Pellets drop from a 200 mm pipe, whose lower end is 349 mm above the floor, into a square funnel made of four equal sides. This part is one side. The sides stand on a 6 mm stainless floor plate round its 130 mm square mouth, and are joined to it and to each other. Pellets slide on steel from about 30°, and the corners between the sides must reach that too. The funnel should catch as much spill as it can, people will touch its rim, and there is no load beyond the pellets' weight. Sixty funnels a year make 240 sides.

With a rim 300 mm above the floor, 49 mm stay free under the pipe for a look inside. That leaves 294 mm above the floor plate. A corner is flatter than a side by the root of two in run, so 30° in the corner allows a rim of about 845 mm. I choose 800 mm: the sides slope at 41° and the corners at nearly 32°.

Each side is then a flat trapezoid, 800 mm at the top, 130 mm at the foot and about 445 mm along the slope. It is laser-cut from 2 mm 304 sheet. Nothing is folded, and 2 mm is thick enough to weld without burning through.

The rim's edge is broken 0.4 mm on both faces, because hands touch it. The foot's edge stays square, since the sheet stands on it for welding.

The model, in build123d:

```python
"""Funnel side, drawn flat: the rim lies on y = 0, the pellets slide on the face at z = 0, and the upper face is the funnel's outside."""

import math
from functools import cache
from build123d import *

EDGE_BREAK = 0.4  # on the cut edges of sheet and plate that lie open to the hand
SHEET = 2
SLOPE_T = 4  # only the default of slope(); this side is SHEET thick
FUNNEL_W = 800
FUNNEL_H = 300
FUNNEL_MOUTH = 130
FUNNEL_FOOT_T = 6


def outer_edges(face):
    return face.outer_wire().edges()


def over_the_foot(face):
    """The outline of a sloping sheet without its lowest edge, on which it stands for welding."""
    return outer_edges(face).sort_by(Axis.Y)[1:]


def deburred(blank, free=None, outline=outer_edges):
    """A cut sheet with the outline of its upper face broken; free picks a face's edges that no weld covers, and these are broken on both faces."""
    with BuildPart() as sheet:
        add(blank)
        under, *_, upper = sheet.faces().sort_by(Axis.Z)
        edges = [*outline(upper), *([*free(upper), *free(under)] if free else [])]
        chamfer(list(dict.fromkeys(edges)), EDGE_BREAK)
    return sheet.part


def fall(run, high, thick):
    """How far a sloping sheet's inner face falls when its outer edge stands high under its top."""
    return high - thick * run / math.hypot(run, high)


FUNNEL_DROP = fall((FUNNEL_W - FUNNEL_MOUTH) / 2, FUNNEL_H - FUNNEL_FOOT_T, SHEET)


def slope(outline, thick=SLOPE_T):
    """A funnel's face, from half of its outline, which runs from the top edge down."""
    with BuildPart() as sheet:
        with BuildSketch():
            Polygon(*outline[::-1], *[(-x, y) for x, y in outline], align=None)
        extrude(amount=thick)
    return sheet.part


@cache
def make_funnel_side():
    blank = slope([(FUNNEL_W / 2, 0), (FUNNEL_MOUTH / 2, -math.hypot((FUNNEL_W - FUNNEL_MOUTH) / 2, FUNNEL_DROP))], SHEET)
    return deburred(blank, lambda face: face.edges().group_by(Axis.Y)[-1], over_the_foot)


result = make_funnel_side()
```
